A mesh guard keeps hands away from a forklift's moving mast, and this is its vertical member, six to a guard and 1,200 a year. It crosses twelve horizontal mild-steel wires of 6 mm, spaced 78 mm apart, and is joined to every one of them; a clear pane lies against its other side. Someone may push on it with 150 N between two crossings, in a dry hall.

A push of 150 N halfway between crossings 78 mm apart bends the wire with 150 × 78 / 4 = 2,925 N mm. A 6 mm round wire has a section modulus of 21.2 mm³, so it sees 138 MPa, well under the 235 MPa at which S235 yields.

The same diameter as the horizontal wires also suits resistance welding: two equal round wires touch at a point and heat evenly, and one size of drawn wire serves the whole mesh.

It is cut straight to 888 mm. The crossings span 11 × 78 = 858 mm, and 15 mm at each end keeps the outermost welds off the cut. There are no bends or holes; the guard is painted after welding.

The part in CadQuery (millimetres):

```python
"""Upright wire."""

import cadquery as cq

WIRE_D = 6
GUARD_PITCH_Z = 78
GUARD_ROWS = 12
GUARD_END = 15
GUARD_H = (GUARD_ROWS - 1) * GUARD_PITCH_Z + 2 * GUARD_END

length = GUARD_H

result = cq.Workplane("XY").circle(WIRE_D / 2).extrude(length)
```
